- Closes the gap under the front or rear of a drone's canopy, against spray and wash water. 400 a year.
- Datum: the frame's centre and the underside of its bottom plate; y runs towards the end being closed.
- The plate is flat, reaches y = 130, or 155 from the centre at its cut corners, and has M3 holes at (±45, 116). M4 nuts and screw heads hang under it at (0, 122) and (±83, 120).
- The canopy's rim is 14 mm below the plate. Its outside is at x = ±142 and y = 143, or y = 139 across the middle out to x = ±56 (back at 143 from x = ±70), and 168 from the centre at the cut corners. Its wall is 2 mm thick and leans inward 3° going up.
- From y = 93 towards the centre, the canopy closes on the plate itself.
- Under each diagonal arm a rubber seal presses down at plate level, from 157 mm outward.
- Sunlight and crop chemicals; no load beyond the seals.

This is a shallow cover of one wall thickness, needed in hundreds. Vacuum forming suits that: the tool is cheap, and a router trims the edge and drills the holes. ASA stands sunlight.

A flat shelf lies against the plate's underside and runs on past its cut corners, which gives the arm seals something to press on. From the shelf the wall drops inside the canopy, 0.6 mm clear of it and with the same 3° lean, which also releases the part from its tool. At the bottom it turns out into a lip that passes 4 mm beyond the canopy's rim and 0.3 mm below it, covering the joint; in the middle, a tab stands 6 mm farther out. A formed sheet cannot follow a square bend, so the one from wall to lip has a radius of 1 mm above the lip and 3 mm beneath it; the canopy's rim still clears that by 0.2 mm.

The 2 mm sheet is held by two M3 screws. Three 11 mm holes let the frame's nuts and screw heads through, so the shelf still lies flat. The apron ends at y = 92.5, where the canopy's own side takes over.

CAD program (build123d, mm):

```python
"""Apron. Heights are measured from the floor: the plate's underside is at z = 605."""

import math
from build123d import *

ARM_Z = 630  # arm axis above the floor
ARM_ANGLES = (45, 135, 225, 315)
CLEAR = {3: 3.4, 4: 4.5, 5: 5.5, 6: 6.6}
PLATE_T, PLATE_GAP = 2, 46
BELLY_Z = ARM_Z - PLATE_GAP / 2 - PLATE_T
ROOT_R, ROOT_BOLT = (90, 144), 26
POST_R = 122
SHELL_T, SHELL_DRAFT = 2, 3
CANOPY_RIM, CANOPY_HALF, CANOPY_CORNER, CANOPY_CORNER_R = 591, (142, 143), 168, 10
CANOPY_PANEL, CANOPY_PANEL_Y = (56, 70), 139  # the canopy's sunk middle at front and rear: half widths at its floor and at its mouth, and the floor's y
APRON_Y, APRON_LIP, APRON_TAB, APRON_SCREW = 92.5, 4, (28, 6), (45, 116)
APRON_BEND = 1  # radius from wall to lip, above the lip; beneath, it is larger by the sheet's thickness
MIN_UP = (Align.CENTER, Align.CENTER, Align.MIN)
Y = Vector(0, 1, 0)
Z = Vector(0, 0, 1)


def outline(points):
    """A flat face through corners (u, v) or (u, v, radius)."""
    if sum(a[0] * b[1] - b[0] * a[1] for a, b in zip(points, [*points[1:], points[0]])) < 0:
        points = points[::-1]
    face = Face(Wire.make_polygon([(p[0], p[1], 0) for p in points]))
    for u, v, radius in [p for p in points if len(p) > 2 and p[2]]:
        face = face.fillet_2d(radius, [min(face.vertices(), key=lambda corner: math.hypot(corner.X - u, corner.Y - v))])
    return face


def polar(radius, angle, z=0):
    return Vector(radius * math.cos(math.radians(angle)), radius * math.sin(math.radians(angle)), z)


def bore(at, way, d, depth):
    with Locations(Plane(at, z_dir=way)):
        Cylinder(d / 2, depth, align=MIN_UP, mode=Mode.SUBTRACT)


ROOT_BOLTS = [polar(r, a) + polar(t, a + 90) for a in ARM_ANGLES for r in ROOT_R for t in (-ROOT_BOLT, ROOT_BOLT)]
POST_HOLES = [polar(POST_R, a) for a in (90, 270)]
APRON_HOLES = [Vector(s * x, s * APRON_SCREW[1]) for s in (1, -1) for x in (APRON_SCREW[0], -APRON_SCREW[0])]


def shell_lean(z):
    return (z - CANOPY_RIM) * math.tan(math.radians(SHELL_DRAFT))


def shell_plan(z, inset):
    """The canopy's outline at height z, moved in by inset."""
    inset += shell_lean(z)
    x, y = CANOPY_HALF[0] - inset, CANOPY_HALF[1] - inset
    cut, r = x + y - (CANOPY_CORNER - inset) * math.sqrt(2), CANOPY_CORNER_R + 6
    shift = inset * math.tan(math.atan2(CANOPY_HALF[1] - CANOPY_PANEL_Y, CANOPY_PANEL[1] - CANOPY_PANEL[0]) / 2)
    quarter = [(x, y - cut, r - inset), (x - cut, y, r - inset), (CANOPY_PANEL[1] + shift, y, r - inset), (CANOPY_PANEL[0] + shift, CANOPY_PANEL_Y - inset, r + inset)]
    half = quarter + [(-u, v, radius) for u, v, radius in quarter[::-1]]
    return Pos(0, 0, z) * outline(half + [(-u, -v, radius) for u, v, radius in half])


def apron_body(inset, top):
    with BuildPart() as body:
        loft([shell_plan(CANOPY_RIM - 5, inset), shell_plan(top, inset)], ruled=True)
        fillet(body.faces().sort_by(Axis.Z)[-1].edges(), 3 + top - BELLY_Z + 1)
    return body.part


lip_top, inset = CANOPY_RIM - 0.3, SHELL_T + 0.6
outer, inner = apron_body(inset, BELLY_Z), apron_body(inset + SHELL_T, BELLY_Z - SHELL_T)
with BuildPart() as apron:
    with BuildSketch(Plane.XY.offset(lip_top)) as lip:
        add(Pos(0, 0, -CANOPY_RIM) * shell_plan(CANOPY_RIM, -APRON_LIP))
        edge, (wide, out) = CANOPY_PANEL_Y + APRON_LIP, APRON_TAB
        add(outline([(-wide / 2 - 2 * out, edge - out), (wide / 2 + 2 * out, edge - out), (wide / 2 - out, edge + out), (out - wide / 2, edge + out)]))
    extrude(amount=-SHELL_T)
    add(outer)
    add(inner, mode=Mode.SUBTRACT)
    split(bisect_by=Plane.XY.offset(lip_top - SHELL_T))
    for level, radius in enumerate((APRON_BEND + SHELL_T, APRON_BEND)):  # the bend from wall to lip: beneath, then above
        fillet(apron.faces().filter_by(Axis.Z).sort_by(Axis.Z)[level].inner_wires()[0].edges(), radius)
    split(bisect_by=Plane((0, APRON_Y, 0), z_dir=Y))
    for at in APRON_HOLES[:2]:
        bore(at + Z * BELLY_Z, -Z, CLEAR[3], SHELL_T + 1)
    for at in [POST_HOLES[0], *[p for p in ROOT_BOLTS if p.Y > APRON_Y]]:  # room for the frame's nuts
        bore(at + Z * BELLY_Z, -Z, 11, SHELL_T + 1)

result = apron.part
```
